- Encloses the timing gears of a lobe blower, keeps their splashed oil in and gets rid of its heat.
- Datum: the gasket face, z = 0, origin midway between two shafts at x = ±76.
- Sits on an end plate 472 × 320 mm with 44 mm corners and a 414 × 262 mm opening.
- Twenty M12 studs stand 32 mm proud: x = ±37, ±111, ±185 at y = ±146, and x = ±223 at y = ±36 and ±99. Each takes a 24 mm washer, a lock washer and a nut, 15.8 mm in all.
- Inside turn two 160 mm gears, z = 17 to 62, with clamp screws up to z = 76. On the shaft at x = +76 there is also a 200 mm disc to z = 81 and a bolt head to z = 91.
- No shaft passes through. Hot oil splash, no pressure.
- 300 a year.

The cover carries no load but the studs' clamping, and it has to pass heat. That points to aluminium: A356, sand cast, with 1.5° of draft.

It is a deep box on a flat rim. The rim matches the plate's outline and is 13 mm thick, so washers and nut leave about 3 mm of stud showing. The box is 416 × 262 mm outside, which leaves the 24 mm washers a flat seat beside the wall.

Walls are 8 mm. The outer face stands at 104 mm, so the inside is 96 mm deep and clears the bolt head by 5 mm. Zigzag ribs, about 7 mm wide at the root and 3 mm high, add cooling surface on the end face.

Nothing inside needs the cover in an exact place, so it has no dowel holes. The 13.5 mm stud holes locate it well enough.

The part in CadQuery (millimetres):

```python
"""Gear cover."""

import math
import cadquery as cq

DRAFT = 1.5
LEAN = math.tan(math.radians(DRAFT))
CLEAR = {6: 6.6, 10: 11, 12: 13.5}
STUD_PITCH, STUD_X, STUD_Z, STUD_SIDE = 74, 223, 146, (36, 99)
STUDS = [(STUD_PITCH * (k - 2.5), s * STUD_Z) for s in (1, -1) for k in range(6)] + [(s * STUD_X, t * z) for s in (1, -1) for t in (1, -1) for z in STUD_SIDE]
STUD_CLEAR = CLEAR[12]
PLATE_W = 472
PLATE_H = 320
PLATE_R = 44
RIM_T, WALL, TRAY_W, TRAY_H, TRAY_R, TRAY_EDGE, TRAY_ROOT = 13, 8, 416, 262, 22, 5, 3
GEAR_COVER_H = 104
ZIG_PITCH, ZIG_RUN, ZIG_X, ZIG_W, ZIG_H = 35, 86, -6, 12, 3


def tray(height, inset=0, edge=TRAY_EDGE):
    grow = RIM_T * LEAN - inset
    outline = cq.Sketch().rect(TRAY_W + 2 * grow, TRAY_H + 2 * grow).vertices().fillet(TRAY_R + grow)
    return (
        cq.Workplane("XY")
        .placeSketch(outline)
        .extrude(height, taper=DRAFT)
        .faces(">Z")
        .edges()
        .fillet(edge)
    )


def cover_outside(height):
    """A cover before it is hollowed: the rim, and the tray with its zigzag cooling ribs."""
    path = [(ZIG_X + ZIG_RUN * (1 - k % 2), ZIG_RUN * (2.5 - k)) for k in range(6)]
    side = ZIG_W / math.sqrt(2)
    rib = (
        cq.Workplane("XY", origin=(0, 0, height - TRAY_EDGE))
        .polyline([(x - side, y) for x, y in path] + [(x + side, y) for x, y in path[::-1]])
        .close()
        .extrude(TRAY_EDGE + ZIG_H, taper=25)
        .val()
    )
    row = cq.Compound.makeCompound([rib.moved(cq.Location((ZIG_PITCH * k, 0, 0))) for k in range(-8, 7)])
    ribs = cq.Workplane(obj=row).intersect(tray(height + ZIG_H + 0.5, inset=0.5, edge=TRAY_EDGE + 1))

    root = cq.selectors.BoxSelector(
        (-TRAY_W / 2 - 1, -TRAY_H / 2 - 1, RIM_T - 1),
        (TRAY_W / 2 + 1, TRAY_H / 2 + 1, RIM_T + 1),
        boundingbox=True,
    )
    return (
        cq.Workplane("XY")
        .rect(PLATE_W, PLATE_H)
        .extrude(RIM_T)
        .edges("|Z")
        .fillet(PLATE_R)
        .union(tray(height))
        .edges(root)
        .fillet(TRAY_ROOT)
        .union(ribs)
    )


studs = cq.Workplane("XY").pushPoints(STUDS).circle(STUD_CLEAR / 2).extrude(RIM_T)

result = (
    cover_outside(GEAR_COVER_H)
    .cut(tray(GEAR_COVER_H - WALL, inset=WALL))
    .cut(studs)
)
```
